Two parallel members lie across a crane carriage and hold a hanging lift column between them. Each rests on four aluminium beams, 80 mm wide, centred 236 and 364 mm either side of the column's axis. Steel tie plates welded to its inner side fasten it at the 236 mm beams, and a 140 mm wide steel pad for the column is welded to the same side at the middle. At worst the column loads one member with 2.3 kN downward and a 420 N m couple along its length. On top, a control cabinet takes M5 screws 310 and 160 mm to the left of the axis, and one 100 mm to the right holds a cable clip on one member and an earth lead on the other. Eighty a year, for a dry hall.

I take the member as a beam on its two fastened points, 472 mm apart. The downward load gives 2,300 N x 472 mm / 4 = 271 N m at the middle, and half the couple adds 210. An S235 box tube of 80 x 60 x 3, standing on its 60 mm side, has a section modulus of about 17,500 mm³ with its rounded corners, so the stress is 27 MPa. Tube also gives flat sides to weld the pad and ties to.

A tube 70 mm wide would bring that down to 24 MPa, but 80 x 70 is not a usual stock size, and 64 m a year is too little to have it rolled. The screw holes lie along the middle of the top, so that one tube serves on both sides of the column.

The pieces around it were laid out for a 70 mm width. The tube's inner side keeps its place, so the ties and the pad stay as they are, and I ask the designers of the others to follow. The cabinet's own holes move 5 mm inward on each side. The caps become 60 mm wide, and the short stub on the tube's outer side, which takes the same cap, is sawn from the same 80 x 60 x 3. The pad's gussets under the tube shorten from 62 to 52 mm. The braces that join the two members underneath shorten from 300 to 280 mm, as they would otherwise stick out 5.5 mm at each end.

At 800 mm it reaches across the outer beams and ends just inside their outer edges. It is sawn square, then closed with caps, so a 4 mm vent in the top lets hot air out during welding.

The cabinet, clip and earth lead need threads in a 3 mm wall that no one can reach behind. Three 7 mm holes in the top take blind rivet nuts, which give M5 more thread than the wall could.

CAD program (CadQuery, mm):

```python
"""Head tube: it runs along z from its left end, its top toward +y; the column's axis is at z = 400."""

import cadquery as cq

RIVET_HOLE = 7
VENT_D = 4  # closed tubes breathe while they are welded
TUBE_WALL, TUBE_R = 3, 6
HEAD_W = 60
HEAD_H = 80
HEAD_L = 800
CABINET_X = -235
CABINET_SCREW_X = 75
HARNESS_X = 100
RIVET_NUTS = (CABINET_X - CABINET_SCREW_X, CABINET_X + CABINET_SCREW_X, HARNESS_X)


def box_tube(width, height, wall, length):
    bore = (
        cq.Workplane("XY")
        .rect(width - 2 * wall, height - 2 * wall)
        .extrude(length)
        .edges("|Z")
        .fillet(TUBE_R - wall)
    )
    return (
        cq.Workplane("XY")
        .rect(width, height)
        .extrude(length)
        .edges("|Z")
        .fillet(TUBE_R)
        .cut(bore)
        .copyWorkplane(cq.Workplane("XZ", origin=(0, height / 2, length / 2)))
        .circle(VENT_D / 2)
        .cutBlind(wall)
    )


tube = (
    box_tube(HEAD_W, HEAD_H, TUBE_WALL, HEAD_L)
    .copyWorkplane(cq.Workplane("XZ", origin=(0, HEAD_H / 2, HEAD_L / 2)))
    .pushPoints([(0, x) for x in RIVET_NUTS])
    .circle(RIVET_HOLE / 2)
    .cutBlind(TUBE_WALL)
)

result = tube
```
